- Slides by hand along a level rail, locks anywhere, and carries the upright column of a camera.
- The rail is a 45 mm square profile with a 10 mm slot on top. Travel is 400 mm.
- In the slot run two M8 sliding pieces with tenons 9.7 mm wide. The front one, drawn up by a lever, stands 2 mm above the rail; the rear one, an acetal glider, stands 2.5 mm above it and keeps 0.15 mm of play under the slot's lips.
- The column is a 45 mm square profile, tapped M12 in its lower end for a bolt with a head 19 mm wide and 5.5 mm high. It must stand square to the rail.
- A hand may push with 50 N, 300 mm up.
- Inside a dark tunnel; no bright surfaces.
- One for each test cell, ten cells a year.

Pushed high on the column, the carriage wants to tip: 50 N × 0.3 m = 15 N·m. It is 130 mm long, with the two sliding pieces 95 mm apart near its ends. Tipping over the far end, one of them holds down with about 15 / 0.11 = 136 N.

It is a saddle milled from 6061-T6. A 15 mm bridge lies on the rail and two cheeks, 10 mm deep, guide it, with 0.4 mm of play in all. A keyway 10 mm wide and 2.5 mm deep takes both tenons. The glider's tenon reaches its bottom and can be screwed tight without gripping the rail; the lever's nut stays 0.5 mm short, so the lever can clamp.

One bolt can't stop the column from turning, so its foot sits in a cross groove 45.3 mm wide and 2 mm deep. The bolt's head sinks 7 mm into the underside, clear of the rail.

Channel and holes come from one side; the top is faced and grooved in the second clamping. Black anodising keeps it from reflecting.

CAD program (OpenSCAD, mm):

```openscad
// Camera carriage.

$fn = 96;
eps = 0.01;

// clearance holes
CLEAR_8 = 9;
CLEAR_12 = 13.5;

P = 45;
H = P / 2;
BOLT_SEAT = 20;
SLIDER_L = 130;
SLIDER_W = 61;
SLIDER_T = 15;
SLIDER_CHEEK = 10;
SLIDER_PLAY = 0.4;
SLIDER_R = 3;
COLUMN_SEAT_DEEP = 7;
KEYWAY = [10, 2.5];
COLUMN_GROOVE = [P + 0.3, 2];
CARRIAGE_COLUMN = 5;
CARRIAGE_LEVER = -45;
CARRIAGE_GLIDER = 50;

module block(x0, x1, y0, y1, z0, z1) {
    translate([x0, y0, z0])
        cube([x1 - x0, y1 - y0, z1 - z0]);
}

// A hole that opens at z = 0 and runs up to depth.
module bore(d, depth, x) {
    translate([x, 0, -eps])
        cylinder(d = d, h = depth + eps);
}

// A box with rounded upright edges that stands on z = 0.
module slab(length, width, height, radius) {
    linear_extrude(height)
        offset(r = radius)
            square([length - 2 * radius, width - 2 * radius], center = true);
}

// A saddle that rides on a face of the profile at z = 0, between two cheeks.
module slider(lever_x) {
    difference() {
        translate([0, 0, -SLIDER_CHEEK])
            slab(SLIDER_L, SLIDER_W, SLIDER_T + SLIDER_CHEEK, SLIDER_R);
        block(-SLIDER_L, SLIDER_L, -H - SLIDER_PLAY / 2, H + SLIDER_PLAY / 2, -SLIDER_CHEEK - eps, 0);
        block(-SLIDER_L, SLIDER_L, -KEYWAY[0] / 2, KEYWAY[0] / 2, -eps, KEYWAY[1]);
        bore(CLEAR_8, SLIDER_T + eps, lever_x);
    }
}

module camera_carriage() {
    difference() {
        slider(CARRIAGE_LEVER);
        bore(CLEAR_12, SLIDER_T + eps, CARRIAGE_COLUMN);
        bore(BOLT_SEAT, COLUMN_SEAT_DEEP, CARRIAGE_COLUMN);
        bore(CLEAR_8, SLIDER_T + eps, CARRIAGE_GLIDER);
        block(CARRIAGE_COLUMN - COLUMN_GROOVE[0] / 2, CARRIAGE_COLUMN + COLUMN_GROOVE[0] / 2,
              -SLIDER_W, SLIDER_W, SLIDER_T - COLUMN_GROOVE[1], SLIDER_T + eps);
    }
}

camera_carriage();
```
